Four struts carry a 24 kg drone on its skids. Each leans out 20° and may see 177 N upward from its skid in a 3 g landing. Measure along the strut from the shoulder of its metal foot. The foot's plug reaches 18 mm inside, is turned to suit your bore and is bonded in, with one M2.5 screw at 9.5 mm. The upper end enters a bracket's socket, 25.1 mm in diameter, whose floor is at 548.7 mm; two M3 bolts cross it at 525.7 and 541.7 mm, parallel to the skid. Clamps with a 25.1 mm bore slide on from both ends. A cross tube braces the strut 77.5 mm above the skid's axis. Struts get broken now and then and should be cheap to replace. 200 a year.

Everything outside is 25 mm round, so stock tube does the job, sawn to length and drilled in a jig. That is also the cheapest spare part. I take phenolic laminate with a 1.5 mm wall.

Below the cross tube the lean gives a lever of 77.5 x tan 20° = 28 mm. At 177 N that is 5 N m, and only 8 MPa in this section. The two bolts carry the push along the strut, 166 N, on four hole walls of 3.2 x 1.5 mm, or 9 MPa. Phenolic is soft, so the strut flexes more than a carbon one of the same size.

The length is 548.2 mm, which leaves 0.5 mm to the socket's floor: the bolts set the depth, not the sawn end. Their holes are 3.2 mm and go through both walls. The foot's screw has a 2.9 mm hole in one wall only. The surface stays plain for the clamps.

The model, in FreeCAD:

```python
"""Leg tube."""

import math

import FreeCAD as App
import Part
from FreeCAD import Vector

ARM_Z = 600
CLEAR = {2: 2.4, 2.5: 2.9, 3: 3.4, 4: 4.5, 5: 5.5}
FRAME_H = 38
HALF = FRAME_H / 2
LOWER_T = 3
FLOOR_Z = ARM_Z - HALF
BELLY_Z = FLOOR_Z - LOWER_T
GEAR_D = 25
GEAR_WALL = 1.5
LEAN = 20
BEAM = 25
BRACKET_Z = BELLY_Z - BEAM
BRACKET_SEAT = 12
BRACKET_BOLTS = (19, 35)
FOOT_TOP = 14.5
FOOT_SCREW = 24
LEG_TOP = (BRACKET_Z - GEAR_D / 2) / math.cos(math.radians(LEAN))
LEG_L = LEG_TOP - BRACKET_SEAT - FOOT_TOP - 0.5  # the cross bolts set its depth in the bracket
CLAMP_HOLE = 3.2
ALONG_Y = Vector(0, 1, 0)
OVERCUT = 1  # holes start and end clear of the tube's surface


def holes(part, mouths, way, d, depth):
    """Round holes in the part being built, from their mouths along way."""
    return part.cut([Part.makeCylinder(d / 2, depth + OVERCUT, mouth - way * OVERCUT, way) for mouth in mouths])


LEG_HOLES = [(LEG_TOP - s - FOOT_TOP, ALONG_Y, CLAMP_HOLE, GEAR_D + OVERCUT) for s in BRACKET_BOLTS] + [(FOOT_SCREW - FOOT_TOP, ALONG_Y, CLEAR[2.5], GEAR_D / 2)]
d = GEAR_D
wall = GEAR_WALL
length = LEG_L
cross_holes = LEG_HOLES

part = Part.makeCylinder(d / 2, length).cut(Part.makeCylinder(d / 2 - wall, length))
for z, way, hole, depth in cross_holes:
    part = holes(part, [Vector(0, 0, z) - way * (d / 2)], way, hole, depth)

result = part
Part.show(result)
```
